Eight of these per drone, 4,000 a year, fix 12 mm round payload rails to flat plates 1.5 to 2.5 mm thick. Taking the rail's axis as datum, the plate's face lies 8.5 mm away. A single M3 screw comes through the plate 11.5 mm to one side of the axis. On the same side, 6.5 mm from the axis, the plate has a slot 2.2 mm wide and 14.6 mm long, parallel to the rail. The rail must slide through lengthwise during assembly and then be gripped. In a hard landing one clamp passes about 45 N between plate and rail. The aircraft works outdoors.

One screw has to do two jobs: hold the clamp to the plate and close it on the rail. It passes a clearance hole in the half next to the plate and threads into the far half, across a 1 mm slit that runs into the bore.

A part on one screw can turn, so a key 2 mm wide and 1.2 mm high lies in the plate's slot. It is lower than the thinnest plate and does not stick out behind.

The outline, bore and key are the same all along, and 4,000 a year justifies an extrusion die. The 6061 section is cut into 14 mm lengths, reamed to 12.1 mm, drilled, tapped, slit and anodised. Both mouths of the bore are chamfered so that the rail finds its way in. The wall opposite the slit is 2.45 mm, thin enough to flex as the screw closes the jaw.

The part in build123d (millimetres):

```python
"""Rail clamp."""

from build123d import *

CLEAR = {2.2: 2.5, 2.5: 2.9, 2.9: 3.2, 3: 3.4}  # clearance hole by screw size
ON_FLOOR = (Align.CENTER, Align.CENTER, Align.MIN)
HANGING = (Align.CENTER, Align.CENTER, Align.MAX)
RAIL_D = 12
CLAMP_HALF, CLAMP_JAW, CLAMP_L, PINCH_X, SLIT = 8.5, 16.5, 14, 11.5, 1
KEY_X, KEY_W, KEY_H, LEAD_IN = 6.5, 2, 1.2, 0.5  # a key on each clamp lies in a slot of its plate
FORK_W = 24
PINCH_DEPTH = 2 * CLAMP_HALF + 2


def outline(points, plane=Plane.XY):
    """A sketch through corners (x, y) or (x, y, radius)."""
    if sum(a[0] * b[1] - a[1] * b[0] for a, b in zip(points, [*points[1:], points[0]])) < 0:
        points = points[::-1]
    with BuildSketch(plane) as sketch:
        Polygon(*[p[:2] for p in points], align=None)
        for p in points:
            if len(p) == 3 and p[2]:
                fillet(sketch.vertices().sort_by_distance((p[0], p[1], 0))[0], p[2])
    return sketch.sketch


def both_sides(half):
    """Corners on the +y side, completed by their mirror images."""
    return [*half, *[(p[0], -p[1], *p[2:]) for p in half[::-1]]]


def clamp_section():
    with BuildSketch(Plane.XZ) as sketch:
        add(outline(both_sides([(-CLAMP_JAW, CLAMP_HALF, 1), (CLAMP_HALF, CLAMP_HALF, 8)])))
        with Locations((-KEY_X, CLAMP_HALF)):
            RectangleRounded(KEY_W, 2 * KEY_H, 0.4)
    return sketch.sketch


RAIL_BORE = RAIL_D + 0.1


def pinch_cuts():
    """What makes a clamp of a block round a rail: bore, slit, clearance above and M3 below."""
    with BuildPart() as part:
        Cylinder(RAIL_BORE / 2, 2 * FORK_W, rotation=(90, 0, 0))
        Box(CLAMP_JAW, 2 * FORK_W, SLIT, align=(Align.MAX, Align.CENTER, Align.CENTER))
        with Locations((-PINCH_X, 0)):
            Cylinder(CLEAR[3] / 2, CLAMP_HALF, align=ON_FLOOR)
            Cylinder(3 / 2, PINCH_DEPTH - CLAMP_HALF, align=HANGING)
    return part.part


with BuildPart() as part:
    extrude(clamp_section(), CLAMP_L / 2, both=True)
    with Locations(*[Rot(side * 90, 0, 0) * Pos(0, 0, CLAMP_L / 2) for side in (1, -1)]):
        Cone(RAIL_BORE / 2 - LEAD_IN, RAIL_BORE / 2 + LEAD_IN, 2 * LEAD_IN, align=HANGING, mode=Mode.SUBTRACT)
    add(pinch_cuts(), mode=Mode.SUBTRACT)

result = part.part
```
